A keypad's double-length Enter key needs its cap. It slides on a central guide and presses one rubber dome; a levelling wire links its ends. Origin on the key's axis, long side along y, z from the desk, mm.

Opening 16.6×36.1 at z 16.5; pocket floor z 8.1.
Guide bore 7.4×7.0 at its mouths, z 6.9 to 16.3, narrowing 0.5° towards z 9.1.
Ledges on ±x: faces at 3.0, undersides from z 9.1 falling outwards at 30°, tops z 10.1.
Dome crown: free top z 7.65, preload 0.2.
Wire: 1 mm, straight along y to ±13.5, at x −5.6, z 12.6. It must snap in from below and turn 18° in the cap.
Keep clear of wire rests at y ±9.6 to ±10.8.

Key top z 20, travel 2.5, ending on the bore's rim. Up to 10 N, anywhere along the key. 200,000 a year.

ABS, injection moulded in two cavities with slides. The shell is 16 x 35.5 mm, 0.3 mm clear of the opening, with a 1.1 mm skirt and a 1.2 mm roof that lands on the bore after 2.5 mm.

The centre has an H-section plunger, 7.2 x 6.8 mm, and two hooks that catch the ledges by 0.5 mm.

The wire's grip is split between two kinds of rib, placed either side of the rests:

- Saddles at y ±12.5 bear on the wire from above and outside, so they push it down with the cap.
- Claws at y ±7.5 snap under it from inside, so they can also be pulled down by it.

Both leave 0.1 mm round the wire, which lets it turn. A claw bends 0.55 mm as the wire passes, about half of it in its 1.1 mm thick, 3.8 mm long arm: 1.5 x 1.1 x 0.28 / 3.8² = 3% strain, once. At full travel the ribs stay 0.3 mm above the pocket's floor.

CAD program (CadQuery, mm):

```python
"""Enter keycap."""

from math import radians, tan
import cadquery as cq

HEIGHT = 20  # over feet and keys
RIB, ROOT_R, DRAFT, FINE_DRAFT = 1.2, 0.3, 1, 0.5
BASE_Z = 0.8
FLOOR = 2.2
FLOOR_Z = BASE_Z + FLOOR
CAP = 16
ENTER_CAP = 35.5
FILM_T = 0.075
SPACER_T = 0.1
FILM_TOP = FLOOR_Z + 2 * FILM_T + SPACER_T
DOME_H = 4.4
PRELOAD = 0.2
CAP_R = 1
CAP_EDGE_R = 0.5
STROKE = 2.5
CAP_WALL, SKIRT_Z, ROOF_Z = 1.1, 15.8, 18.8
PLUNGER_X, PLUNGER_Y, PLUNGER_WALL, PLUNGER_Z = 7.2, 6.8, 1.2, FILM_TOP + DOME_H - PRELOAD  # H-section
HOOK_W, HOOK_IN, HOOK_OUT, HOOK_RAMP = 2.4, 1.7, 2.9, 1.1  # width, faces of the leg, lead-in; it catches by 0.5
CATCH_SLOPE = tan(radians(30))  # of barb and ledge: a pull of 10 to 20 N takes a cap off for cleaning
PLAY = 0.1
LEDGE_Z = 9.1
LEDGE_H = 1
WIRE_D = 1
WIRE_X, WIRE_Z, WIRE_SEAT = -5.6, 12.6, WIRE_D / 2 + PLAY
CLAW_Y, CLAW_W, CLAW_T, CLAW_BARB, CLAW_Z = 7.5, 2, 1.1, 0.75, 10.9
SADDLE_Y, SADDLE_LEAD = 12.5, 0.6


def level(z):
    return cq.Workplane("XY", origin=(0, 0, z))


def cap_outline(length, grow=0):
    return (
        cq.Sketch()
        .rect(CAP + 2 * grow, length + 2 * grow)
        .vertices()
        .fillet(max(CAP_R + grow, CAP_EDGE_R))
    )


def hook_recess(reach):
    """The room for the ledge in a hook's leg, out to reach; its sloping floor is the back of the barb."""
    face, back, top = HOOK_OUT + PLAY, PLUNGER_X / 2, LEDGE_Z + LEDGE_H + STROKE + 2 * ROOT_R
    low = LEDGE_Z - (back - face) * CATCH_SLOPE
    return (
        cq.Workplane("XZ")
        .polyline([(HOOK_OUT, LEDGE_Z + PLAY * CATCH_SLOPE), (back, low), (reach, low), (reach, top), (HOOK_OUT, top)])
        .close()
        .extrude(HOOK_W / 2, both=True)
        .edges("|Y and <X and >Z")
        .fillet(ROOT_R)
    )


def keycap(length):
    """A flat cap with an H-section plunger and two hooks, at its height in the case."""
    cap = (
        level(SKIRT_Z)
        .placeSketch(cap_outline(length))
        .extrude(HEIGHT - SKIRT_Z, taper=DRAFT)
        .edges(">Z")
        .fillet(CAP_EDGE_R)
    )
    cavity = level(SKIRT_Z).placeSketch(cap_outline(length, -CAP_WALL)).extrude(ROOF_Z - SKIRT_Z, taper=DRAFT)
    # the H slides in the well and, with the legs of the hooks, stands on the dome's crown
    drop = PLUNGER_Z - ROOF_Z
    web = level(ROOF_Z).rect(PLUNGER_WALL, PLUNGER_Y - PLUNGER_WALL).extrude(drop, taper=FINE_DRAFT)
    flanges = (
        level(ROOF_Z)
        .rarray(1, PLUNGER_Y - PLUNGER_WALL, 1, 2)
        .rect(PLUNGER_X, PLUNGER_WALL)
        .extrude(drop, taper=FINE_DRAFT)
    )
    legs = (
        level(ROOF_Z)
        .rarray(PLUNGER_X / 2 + HOOK_IN, 1, 2, 1)
        .rect(PLUNGER_X / 2 - HOOK_IN, HOOK_W)
        .extrude(drop, taper=FINE_DRAFT)
    )
    cap = (
        cap.cut(cavity)
        .union(web.union(flanges))
        .union(legs)
        .edges(cq.selectors.BoxSelector((-CAP, -length, ROOF_Z - 0.01), (CAP, length, ROOF_Z + 0.01)))
        .fillet(ROOT_R)
    )
    # a recess for the ledge leaves the barb, with its lead-in below
    recess = hook_recess(PLUNGER_X)
    lead_in = (
        cq.Workplane("XZ")
        .polyline([(HOOK_OUT, PLUNGER_Z), (PLUNGER_X / 2, PLUNGER_Z), (PLUNGER_X / 2, PLUNGER_Z + HOOK_RAMP)])
        .close()
        .extrude(HOOK_W / 2, both=True)
    )
    for angle in (0, 180):
        cap = cap.cut(recess.rotate((0, 0, 0), (0, 0, 1), angle))
        cap = cap.cut(lead_in.rotate((0, 0, 0), (0, 0, 1), angle))
    return cap


outer, inner, under, over = WIRE_X - WIRE_SEAT, WIRE_X + WIRE_SEAT, WIRE_Z - WIRE_SEAT, WIRE_Z + WIRE_SEAT

# two saddles bear on the wire from above and outside, two claws snap under it from inside
saddle_x = (inner - (CAP - CAP_WALL) / 2) / 2
saddles = (
    level(ROOF_Z)
    .pushPoints([(saddle_x, -SADDLE_Y), (saddle_x, SADDLE_Y)])
    .rect(inner + (CAP - CAP_WALL) / 2, RIB)
    .extrude(CLAW_Z - ROOF_Z, taper=FINE_DRAFT)
)
claw_x = inner + (CLAW_T - CLAW_BARB) / 2
claws = (
    level(ROOF_Z)
    .pushPoints([(claw_x, -CLAW_Y), (claw_x, CLAW_Y)])
    .rect(CLAW_BARB + CLAW_T, CLAW_W)
    .extrude(CLAW_Z - ROOF_Z, taper=FINE_DRAFT)
)
saddle_notch = (
    cq.Workplane("XZ")
    .polyline([(outer - SADDLE_LEAD, CLAW_Z), (inner, CLAW_Z), (inner, over), (outer, over), (outer, CLAW_Z + SADDLE_LEAD)])
    .close()
    .extrude(RIB / 2, both=True)
)
claw_notch = (
    cq.Workplane("XZ")
    .polyline([(outer, CLAW_Z), (inner, CLAW_Z), (inner - CLAW_BARB, under - 0.15), (inner - CLAW_BARB, under),
               (inner, under), (inner, SKIRT_Z), (outer, SKIRT_Z)])
    .close()
    .extrude(CLAW_W / 2, both=True)
)

cap = keycap(ENTER_CAP).union(saddles).union(claws)
for side in (-1, 1):
    cap = cap.cut(saddle_notch.translate((0, side * SADDLE_Y, 0)))
    cap = cap.cut(claw_notch.translate((0, side * CLAW_Y, 0)))

result = cap
```
